Six upright posts join the bottom and top plates of a tower that carries a tether reel on an underwater vehicle. You are designing the post.

The plates' facing sides are 1,380 mm apart, and the posts stand on a circle of 555 mm radius. At each end a socket, 52 mm in bore and 110 mm long, is welded to the plate. It slips over the post and is then welded to it. The sockets set the distance between the plates.

The tether can pull the tower's top sideways with 3 kN, shared by all six. Hoisting loads bypass the tower. Free-flooding, in seawater. The need is 72 a year.

Each post takes 0.5 kN sideways and is held at both ends by its sockets, with 1,160 mm free between them. The greatest moment is 0.5 kN × 580 mm = 0.29 kN·m, right at the welds.

A 50.8 mm tube with a 3 mm wall has a section modulus of 5,090 mm³, so it sees 57 MPa. Welded 6061 yields at about 115 MPa, which leaves a factor of two. This is a stock size, and it slides into the 52 mm sockets with 1.2 mm of play, so its ends need no machining.

The post is only sawn to length. At 1,360 mm it ends 10 mm short of each plate, so a saw error cannot hold the plates apart.

As drawn, the post does not flood: it has no opening of its own, both plates are plain where it stands, and sockets welded all round seal air in its bore. That air can blow out through the last weld, and a leak at depth can leave the post under pressure at the surface. The plates' designer is therefore asked for a 10 mm hole through both plates in line with each post's bore, six to a plate, drilled before anything is welded. The bore is open from end to end, so the lower hole drains it and the upper one lets the air out. Holes in the post itself would weaken it near the welds, where the moment is greatest; these leave the tube its full section.

The part in CadQuery (millimetres):

```python
"""Tower post."""

import cadquery as cq

TOWER_H = 1380
TOWER_POST = 50.8
POST_WALL = 3

d = TOWER_POST
bore = TOWER_POST - 2 * POST_WALL
length = TOWER_H - 20

result = cq.Workplane("XY").circle(d / 2).circle(bore / 2).extrude(length)
```
